We need a cover for the encoder at the back of a servo motor; it also carries the encoder's cable socket. Take z = 0 at the joint with the motor's rear shield, z rearwards, y up from the shaft's axis.

- Rear shield: round seat 77 across, spigot 68.96 across and 4 high, with a 1.5 mm O-ring round its foot. Four M4 threads on a 60 mm circle at 45 degrees open at z = 4. Their screws are M4x45, self-sealing, with an NBR ring under the head.
- Encoder: 46 across. Its spring leaf lies at z = 5 to 5.3, reaches radius 32 and must stay free. Leads are looped behind it up to z = 37.5.
- Socket: 37 mm square flange on top, seat at y = 55 with a 1 mm rubber gasket between (0.85 mm when fitted), four M3 screws on a 28.5 mm square, solder cups 10 mm deep. Fifteen leads rise to it.

Nothing may reach past z = 55, screw heads included. Oil mist, IP65, up to 90 C. 20,000 a year.

A round cup with a square tower on top does both jobs in one piece, with no joint between them to seal. At 20,000 a year it is die-cast in A380. The cup's core pulls out along z, and one slide forms the way down from the socket.

- The cup is 42 mm long with a 3.5 mm end, so its floor at z = 38.5 clears the leads by 1 mm.
- The mouth is turned to 69 mm for the spigot, with a counterbore 1.15 mm deep that squeezes the O-ring by 0.35 mm.
- Four inner bosses guide the long screws. They stop at z = 6, 0.7 mm clear of the spring leaf. Their holes open inside the O-ring, so only the rings under the screws' heads keep oil and water out there: plain screws would leak.
- The tower starts at the joint and is 37.5 mm long, which puts the socket's axis at z = 18.75. Its 30.5 mm square room leaves walls of more than 3 mm, but for 2.7 mm behind the O-ring's counterbore.
- The M3 holes are blind, 10 mm deep in corner bosses, so nothing leaks past their threads.

Paint covers the outside.

CAD program (build123d, mm):

```python
"""Encoder cover 110."""

import functools
import math
from dataclasses import dataclass
from build123d import *

STOCK = 0.5  # on cast faces that are machined
DRAFT = 1
WALL = 4
STATOR_STRAIN = 0.0014  # interference over diameter: the housing grips up to 140 C, and is heated to 170 C, no more, to take the stator
DRUM_STRAIN = 0.0012  # interference over diameter
KEEPER_NIP = 0.2  # the front bearing stands proud of its boss by more than its width can lack, so that the keeper clamps it
THREADS = {2: (0.4, 2.4), 2.5: (0.45, 2.9), 3: (0.5, 3.4), 4: (0.7, 4.5), 5: (0.8, 5.5), 6: (1, 6.6)}  # pitch, clearance hole
DIAGONAL = 45  # of the mounting holes, the ribs and the cover's screws
SPIGOT = 4
SEAL_SUNK = 0.5
CORD_DEEP = 1.15
CORD_WIDE = 2
LEAD_HOLE = 14
BAND = 0.25
LAND_RELIEF = 0.2  # on diameter, where a bearing of the seal's size passes over the lip's track
MOUNT_RELIEF = 1.5  # room for the spring mount to flex
COVER_LONG, COVER_END = 42, 3.5
MOUNT_PAD_HIGH = 1
TOWER_TAP = (3, 8, 10)
PEDESTAL = 37.5
PEDESTAL_ROOM = 30.5
SOCKET_PITCH = 28.5
ENCODER_HIGH = 14
BEARINGS = {6203: (17, 40, 12), 6204: (20, 47, 14), 6205: (25, 52, 15), 6207: (35, 72, 17)}  # bore, outside, width
WAVE_WASHERS = {6203: (39.6, 33.2, 0.5, 1.9, 3.2, 70), 6204: (46.6, 39.2, 0.6, 2.2, 3.6, 90), 6205: (51.6, 43.5, 0.6, 2.4, 4.2, 100)}  # outside, inside, sheet, working and free height, N


@dataclass(frozen=True)
class Frame:
    """The sizes of one motor."""

    name: str
    at: tuple
    square: float
    corner: float
    flange: float
    bolt_circle: float
    bolt_hole: float
    pilot: float
    recess: float
    hub: float
    hub_face: float
    screw: int  # body screws
    screw_circle: float
    screw_angle: float
    counterbore: tuple  # diameter, depth
    front_screw: int  # length
    housing_end: float
    arm: float  # half the width of a finned face
    channel: float  # where the corner channel's floor begins; it clears a mounting bolt's ISO 7089 washer
    arm_round: float
    fins: tuple  # from the middle of a side
    grooves: tuple  # from the middle of the top
    power_at: float
    brake_at: float
    cover_at: float
    cover_d: float
    tower: float  # the encoder socket's seat above the axis
    cup_fins: tuple
    block: float  # length of the rear shield's top block
    lug: float  # height of its other three screw seats
    label_at: float
    brake_label_at: float
    chain_turn: float
    shaft: float
    shaft_out: float
    key: tuple  # width, length
    seal: tuple  # bore, outside
    front_bearing: int
    front_bearing_at: float
    keeper_circle: float
    keeper: tuple  # thickness, rim outside the screws
    rear_bearing: int
    stator: float
    stack_at: float
    stack: float
    tooth: float
    slot: tuple  # from the axis to the slot's two ends, along a tooth
    coil_high: float
    winding: tuple  # turns a coil, strands, wire, grams a phase
    rotor: float
    gap: float
    magnet: float
    magnet_rows: int
    drum_bore: float  # its seat is the front bearing's shoulder, and no smaller than that asks
    brake: tuple  # diameter, length
    brake_plates: tuple  # front plate, disc, armature
    brake_hub: tuple  # bore, outside, length; its seat is the rear bearing's shoulder likewise
    brake_key: tuple
    brake_screw: tuple  # thread, length
    brake_rating: tuple  # N m, A
    rating: tuple  # rated and peak N m, r/min, rated A
    shaft_load: float  # N across the shaft's end

    half = property(lambda m: m.square / 2)
    housing_long = property(lambda m: m.housing_end - m.flange)
    rear_bore = property(lambda m: m.stator - 2)
    stack_end = property(lambda m: m.stack_at + m.stack)
    stator_rim = property(lambda m: round(m.stator * (1 + STATOR_STRAIN), 2))
    stator_bore = property(lambda m: m.rotor + 2 * m.gap)
    drum = property(lambda m: m.rotor - 2 * (BAND + m.magnet))
    drum_seat = property(lambda m: round(m.drum_bore * (1 + DRUM_STRAIN), 3))
    drum_hub = property(lambda m: m.drum_bore + 12)
    collar = property(lambda m: m.drum_bore + 4)
    lead_level = property(lambda m: m.stack_end + m.coil_high + 3.2)
    lead_hole_at = property(lambda m: m.stack_end + LEAD_HOLE / 2)
    land = property(lambda m: m.seal[0] - LAND_RELIEF * (m.seal[0] == BEARINGS[m.front_bearing][0]))
    seal_at = property(lambda m: m.hub_face + SEAL_SUNK)
    keeper_at = property(lambda m: m.front_bearing_at + BEARINGS[m.front_bearing][2])
    boss_at = property(lambda m: m.keeper_at - KEEPER_NIP)
    cover_bore = property(lambda m: m.cover_d - 2 * WALL)
    cover_circle = property(lambda m: m.cover_d - 17)
    brake_circle = property(lambda m: m.cover_d - 19)
    brake_pilot = property(lambda m: m.cover_d - 7)
    brake_bore = property(lambda m: BEARINGS[m.rear_bearing][1] + 1)  # the brake comes off with the rear shield, over the bearing
    mount_at = property(lambda m: m.cover_at + SPIGOT)
    encoder_at = property(lambda m: m.mount_at + MOUNT_PAD_HIGH)
    washer_floor = property(lambda m: m.mount_at - MOUNT_RELIEF - 3)
    washer_at = property(lambda m: m.washer_floor - WAVE_WASHERS[m.rear_bearing][3])
    rear_bearing_at = property(lambda m: m.washer_at - BEARINGS[m.rear_bearing][2])
    brake_back = property(lambda m: m.rear_bearing_at - 0.6)
    brake_front = property(lambda m: m.brake_back - m.brake[1])
    key_at = property(lambda m: -m.shaft_out + 5 + m.key[1] / 2)
    brake_key_at = property(lambda m: m.brake_front + m.brake_hub[2] / 2)
    shaft_end = property(lambda m: m.encoder_at + ENCODER_HIGH - 3)
    has_cup = property(lambda m: bool(m.cup_fins))
    lug_screw = property(lambda m: 5 * round((m.lug + 11) / 5))
    block_screw = property(lambda m: 5 * round((m.block + 11) / 5))


F110 = Frame(
    name="110", at=(0, 0, 0),
    square=110, corner=9, flange=12, bolt_circle=130, bolt_hole=9, pilot=95, recess=88, hub=47, hub_face=-5,
    screw=5, screw_circle=113, screw_angle=31.5, counterbore=(9, 6.5), front_screw=16,
    housing_end=92, arm=36, channel=44, arm_round=1, fins=(0, 5.5, 10.5, 15.5, 20, 24, 28, 31.5, 35), grooves=(24, 28, 32),
    power_at=73.5, brake_at=119.5, cover_at=137.5, cover_d=77, tower=55, cup_fins=(-11, -5.5, 0, 5.5, 11, 16.5, 22, 27.5), block=25, lug=19,
    label_at=34, brake_label_at=0, chain_turn=45, shaft=19, shaft_out=55, seal=(20, 40),
    key=(6, 32), front_bearing=6204, front_bearing_at=6.5, keeper_circle=54.5, keeper=(2, 3.75), rear_bearing=6203,
    stator=100, stack_at=28, stack=45, tooth=8.5, slot=(33, 44), coil_high=9, winding=(41, 1, 0.9, 130),
    rotor=62, gap=0.5, magnet=4, magnet_rows=3, drum_bore=27,
    brake=(85, 33), brake_plates=(3, 5, 4), brake_hub=(22, 32, 18), brake_key=(6, 14), brake_screw=(4, 25),
    brake_rating=(8, 0.6), rating=(4, 12, 3000, 5), shaft_load=600)
UP = (Align.CENTER, Align.CENTER, Align.MIN)
DOWN = (Align.CENTER, Align.CENTER, Align.MAX)


def polar(r, angle):
    return (r * math.cos(math.radians(angle)), r * math.sin(math.radians(angle)))


def four(circle, angle):
    return [polar(circle / 2, angle + 90 * k) for k in range(4)]


def corners(pitch):
    return [(x * pitch / 2, y * pitch / 2) for x, y in ((1, 1), (-1, 1), (-1, -1), (1, -1))]


def tap_drill(d):
    return round(d - THREADS[d][0], 2)


def outline(points, plane=Plane.XY):
    """A face through corners; a third number rounds that corner."""
    area = sum(a[0] * b[1] - b[0] * a[1] for a, b in zip(points, [*points[1:], points[0]]))
    with BuildSketch(plane) as sketch:
        Polygon(*[p[:2] for p in (points if area > 0 else points[::-1])], align=None)
        for radius in {p[2] for p in points if len(p) > 2}:
            fillet([sketch.vertices().sort_by_distance((*p[:2], 0))[0] for p in points if p[2:] == (radius,)], radius)
    return sketch.sketch


def section(points):
    """Half a round piece's section, from (r, z) corners."""
    return outline(points, Plane.XZ)


def tapped_hole(d, deep, drilled):
    """A tapped hole from z = 0 down, with its tap drill's further depth and point."""
    r = tap_drill(d) / 2
    with BuildPart() as hole:
        revolve(section([(0, 0), (d / 2, 0), (d / 2, -deep), (r, -deep), (r, -drilled), (0, -drilled - 0.36 * r)]), Axis.Z)
    return hole.part


def on_top(y, z):
    """The seat of a socket: its own z points up, its own y to the front."""
    return Location((0, y, z), (-90, 0, 0))


def socket_room(plane, boss):
    """The room under a large socket, with a boss at each screw."""
    with BuildSketch(plane) as room:
        Rectangle(PEDESTAL_ROOM, PEDESTAL_ROOM)
        with Locations(*corners(SOCKET_PITCH)):
            Circle(boss, mode=Mode.SUBTRACT)
        fillet(room.vertices(), 1.5)
    return room.sketch


def stock_beyond(cut, way, inside=False):
    """What a turning tool takes off a casting: the metal between a finished face and the air on its way side."""
    far = way * max(way * z for _, z in cut) + 2 * way
    closing = [(0, cut[-1][1]), (0, far)] if inside else [(cut[-1][0], far)]
    return section([*cut, *closing, (cut[0][0], far)])


def encoder_cover_cuts(m):
    bore = m.cover_bore / 2
    return {"bore": [(bore + CORD_WIDE, 0), (bore + CORD_WIDE, CORD_DEEP), (bore + 0.3, CORD_DEEP), (bore, CORD_DEEP + 0.6), (bore, SPIGOT + 0.5), (bore - 1.5, SPIGOT + 0.5)]}


def cover_room(m):
    """The inside of the cover's cup, as cast."""
    bore = m.cover_bore / 2 - STOCK
    with BuildPart() as room:
        revolve(section([(0, -STOCK), (bore, -STOCK), (bore - 0.9, COVER_LONG - COVER_END, 2), (0, COVER_LONG - COVER_END)]), Axis.Z)
    return room.part


def tower_room(m):
    """The way down from the encoder socket, which a slide forms."""
    with BuildPart() as room:
        extrude(socket_room(Plane(on_top(m.tower, PEDESTAL / 2)), 3.3), -(m.tower - 24), taper=DRAFT)
    return room.part


@functools.cache
def encoder_cover_casting(m):
    r, wide, foot = m.cover_d / 2, PEDESTAL / 2 + 0.4, SPIGOT + MOUNT_PAD_HIGH + 1
    with BuildPart() as casting:
        revolve(section([(0, -STOCK), (r, -STOCK), (r - 0.8, COVER_LONG, 3), (0, COVER_LONG)]), Axis.Z)
        tower = outline([(-wide, -STOCK), (wide, -STOCK), (wide - 0.7, PEDESTAL, 3), (0.7 - wide, PEDESTAL, 3)], Plane.XZ.offset(-m.tower))
        extrude(tower, m.tower - 25, dir=(0, -1, 0))
        add(cover_room(m), mode=Mode.SUBTRACT)
        add(tower_room(m), mode=Mode.SUBTRACT)
        with BuildSketch(Plane.XY.offset(COVER_LONG - 2)):  # bosses for the cover's screws, which end above the spring mount
            with PolarLocations(m.cover_circle / 2, 4, start_angle=DIAGONAL):
                Circle(5.4)
                Rectangle(5.8, 10.8, align=(Align.MIN, Align.CENTER))
        extrude(amount=foot + 2 - COVER_LONG, taper=DRAFT)
        with Locations(*[(x, y, foot) for x, y in four(m.cover_circle, DIAGONAL)]):
            Cone(2.9, THREADS[4][1] / 2, COVER_LONG - foot, align=UP, mode=Mode.SUBTRACT)
    return casting.part


m = F110

cut = encoder_cover_cuts(m)["bore"]
with BuildPart() as cover:
    add(encoder_cover_casting(m))
    Cylinder(m.square, 2, align=DOWN, mode=Mode.SUBTRACT)
    revolve(stock_beyond(cut, -1, inside=True), Axis.Z, mode=Mode.SUBTRACT)
    with Locations(on_top(m.tower, PEDESTAL / 2)):
        with Locations(*corners(SOCKET_PITCH)):
            add(tapped_hole(*TOWER_TAP), mode=Mode.SUBTRACT)

result = cover.part
```
